- Holds the socket of a robot's main-switch plug in the open tip of a leg, where an operator in gloves pushes the plug in and pulls it out.
- Heights from the tops of two bosses, 33.3 mm apart and 6.6 mm across, each with a pilot hole for a 2.9 mm tapping screw.
- Socket: a plain block 10.2 x 5.2 x 12 mm, midway between the bosses, mouth at 8 mm, wires leaving at the back.
- The plug stands 11 mm out of the socket; the leg ends at 20 mm.
- The bosses' line lies 25 mm off the centre of a round recess 76 mm across.
- Pull or push on the plug: 30 N.
- Twenty a year, made on site if possible.

A small flat bracket at this number suits the site's own filament printer. I use ABS, printed solid with the plate on the bed, so the layers lie along the plate as it bends.

The plate is 41.1 x 10.5 mm and 2 mm thick, with a hole over each boss. At 30 N each screw takes 15 N, and the plate bends most at the collar's edge, 9.5 mm away: 15 x 9.5 / 7 = 20 MPa, which solid ABS carries.

The socket has no flange to hold it, so a collar 6 mm high surrounds it with 0.1 mm a side for adhesive. That bonds about 185 mm², and 30 N over it is under 0.2 MPa. The socket's mouth stands 2 mm out of the collar, and the plug ends 1 mm inside the leg's tip.

The part in FreeCAD (millimetres):

```python
"""Arming holder. Carries the arming socket in a leg's tip, on the cap's two bosses."""

import FreeCAD as App
import Part
from FreeCAD import Vector

BOND_GAP = 0.1  # on each side of the bonded socket
XT30_WIDTH = 10.2
XT30_HEIGHT = 5.2
DSUB_W = 39.1
DSUB_H = 12.5
DSUB_HOLE_X = 16.65
HOLDER_T = 2
HOLDER_COLLAR = 6
SOCKET_HOLES = [Vector(side * DSUB_HOLE_X, 0, 0) for side in (-1, 1)]


def centred_box(width, depth, height):
    return Part.makeBox(width, depth, height, Vector(-width / 2, -depth / 2, 0))


holder = centred_box(DSUB_W + 2, DSUB_H - 2, HOLDER_T)
corners = [e for e in holder.Edges if e.BoundBox.ZLength > HOLDER_T / 2]
holder = holder.makeFillet(3, corners)
for hole in SOCKET_HOLES:
    holder = holder.cut(Part.makeCylinder(3.1 / 2, HOLDER_T, hole))

collar = centred_box(XT30_WIDTH + 2 * HOLDER_T, XT30_HEIGHT + 2 * HOLDER_T, HOLDER_COLLAR)
socket = centred_box(XT30_WIDTH + 2 * BOND_GAP, XT30_HEIGHT + 2 * BOND_GAP, HOLDER_COLLAR)
holder = holder.fuse(collar).removeSplitter().cut(socket)

result = holder
Part.show(result)
```
